Background: an encoder's main board is screwed on three posts over a turning glass disc. The part hangs under that board, shields the disc from dust and holds the light source. Datum: motor axis and the board's underside, z toward the disc; angles run counterclockwise as seen from the board, looking at the disc.

- Disc: 33 mm across, z = 7.75 to 8.75.
- Light source: can 4.7 mm across and 5.2 long, rim 5.4, with a 1 mm tab at 45 degrees; 14 mm from the axis at 0 degrees, shining along z, soldered to the board.
- Board holes for fixing: 1.1 mm, radius 18.37, at 135 and 225 degrees.
- Below: detector board from z = 11 to 12, radius 17.7, with a tongue 16 mm wide leaving at 0 degrees; a plate at z = 12. The board must seat on its posts alone.
- Posts: radius 21.8, at 60, 180 and 300 degrees, 5 mm at the foot, 4.4 at the top.
- The board plugs blind onto eleven fine pins at 0 degrees, radius 22, and needs guiding: the pins enter 3 mm before it seats, and the funnels of its socket take 0.35 mm of error.
- 90 C; 50,000 a year.

Only the board may carry this part, so the ring is 11.7 mm high and stops 0.3 mm above the plate. Its notch passes the detector's tongue with 0.6 mm a side and 0.3 above.

PBT with 30 % glass keeps its shape at 90 C. The ring is injection moulded and parted at its foot. It is 38.2 mm across with a 1.2 mm wall, which clears the disc by about 1.4 mm and the posts by 0.2. Two 1 mm pegs enter the board's holes, and glue holds them.

An 8 mm wide block reaches 6.2 mm down from the board over the disc's tracks and ends 1.55 mm above the glass. Its 4.8 mm bore guides the can. A recess 0.9 deep takes the rim and tab, so the source fits only one way round.

Two ribs straddle each post. They start over its tip with 0.36 mm a side and close to 0.05 at its foot. A pair at the 180 degree post alone, with 0.1 mm a side at the foot, would not lead the board safely onto the pins: where they enter, the ribs would still have 0.19 mm a side, the ring could shift over 0.4 mm sideways between the posts, and turning about this one post would double that at the pins, so the socket could be about 1 mm aside where its funnels take 0.35. The three pairs have 0.14 a side where the pins enter, which lets the socket be at most 5/3 x 0.14 = 0.23 mm aside. The pegs have 0.05 mm of play in the board's holes, 13 mm from the middle between them, which could put the socket, 35 mm from there, another 0.05 x 35 / 13 = 0.13 mm aside: 0.36 in all, still too much. So the ring is glued on in a jig that sets its ribs to the socket. This takes out the pegs' play, and of the funnels' 0.35 mm it leaves 0.12 for the errors of posts and pins.

CAD program (CadQuery, mm):

```python
"""Dust ring. Here z = 0 is its foot and z runs toward the board, whose underside is at 11.7; the brief's z is 11.7 minus this one."""

import math
import cadquery as cq

CORE_DRAFT = 3
PEG_L = 1.5
POST_R = 21.8
POST_D = 5
POST_H = 12
TRACK_R = 14  # middle of the disc's tracks
SUB_BOARD_T = 1
SUB_TONGUE_W = 16
DUST_RING_D, DUST_RING_WALL, DUST_RING_DRAFT = 38.2, 1.2, 0.6
DUST_RING_GAP = 0.3  # over the plate and the detector board: the main board seats on its posts alone
DUST_RING_H = POST_H - DUST_RING_GAP
TONGUE_PLAY = 0.6  # on each side of the detector board's tongue, past the rounds at its root
RING_PEG_D, RING_PEG_R, RING_PEG_ANGLES = 1, 18.37, (135, 225)  # loose in the board: a jig sets the ribs to the socket while the glue cures
GUIDE_PLAY = 0.05  # on each side of a post, at its foot, between the two ribs that guide the main board
HOLDER_W, HOLDER_H = 8, 6.2  # ends 1.55 from the disc
LED_D = 4.7
LED_RIM_D = 5.4
LED_SUNK = 0.9
LED_TAB, LED_TAB_ANGLE = 1, 45  # its polarity
LED_PLAY = 0.1  # it sits on its rim, and its soldered leads keep it there


def polar(radius, angle):
    return radius * math.cos(math.radians(angle)), radius * math.sin(math.radians(angle))


RING_PEGS = [polar(RING_PEG_R, a) for a in RING_PEG_ANGLES]


def dust_ring_room():
    """The hollow of the dust ring, with a gap for the detector board."""
    room = cq.Workplane("XY").circle(DUST_RING_D / 2 - DUST_RING_WALL).extrude(DUST_RING_H, taper=DUST_RING_DRAFT)
    gap = (
        cq.Workplane("XY")
        .rect(DUST_RING_D / 2 + 1, SUB_TONGUE_W + 2 * TONGUE_PLAY, centered=(False, True))
        .extrude(SUB_BOARD_T, taper=CORE_DRAFT)
    )
    holder = (  # the emitter's holder reaches in over the disc
        cq.Workplane("XY", origin=(TRACK_R + HOLDER_W / 2, 0, DUST_RING_H))
        .workplane(invert=True)
        .placeSketch(cq.Sketch().rect(2 * HOLDER_W, HOLDER_W).vertices().fillet(2.5))
        .extrude(HOLDER_H, taper=1)
    )
    return room.union(gap).cut(holder)


ring = cq.Workplane("XY").circle(DUST_RING_D / 2).extrude(DUST_RING_H, taper=DUST_RING_DRAFT)

guide_y = POST_D / 2 + GUIDE_PLAY + DUST_RING_WALL / 2
ribs = (
    cq.Workplane("XY")
    .pushPoints([(-(POST_R + 1) / 2, -guide_y), (-(POST_R + 1) / 2, guide_y)])
    .rect(POST_R + 1, DUST_RING_WALL)
    .extrude(DUST_RING_H, taper=DUST_RING_DRAFT)
)
for angle in (0, 120, 240):  # drawn for the post at 180 degrees, and turned to the other two
    ring = ring.union(ribs.rotate((0, 0, 0), (0, 0, 1), angle))

ring = ring.cut(dust_ring_room())

pegs = (
    cq.Workplane("XY", origin=(0, 0, DUST_RING_H))
    .pushPoints(RING_PEGS)
    .circle(RING_PEG_D / 2)
    .extrude(PEG_L)
    .faces(">Z")
    .edges()
    .chamfer(0.2)
)
ring = ring.union(pegs)

led_tab = (
    cq.Workplane("XY")
    .box(LED_RIM_D / 2 + LED_TAB + 0.15, LED_TAB + 0.2, LED_SUNK, centered=(False, True, False))
    .rotate((0, 0, 0), (0, 0, 1), LED_TAB_ANGLE)
    .translate((TRACK_R, 0, DUST_RING_H - LED_SUNK))
)
ring = (
    ring.copyWorkplane(cq.Workplane("XY", origin=(0, 0, DUST_RING_H)))
    .pushPoints([(TRACK_R, 0)])
    .cboreHole(LED_D + LED_PLAY, LED_RIM_D + 0.3, LED_SUNK, HOLDER_H)
    .cut(led_tab)
)

result = ring
```
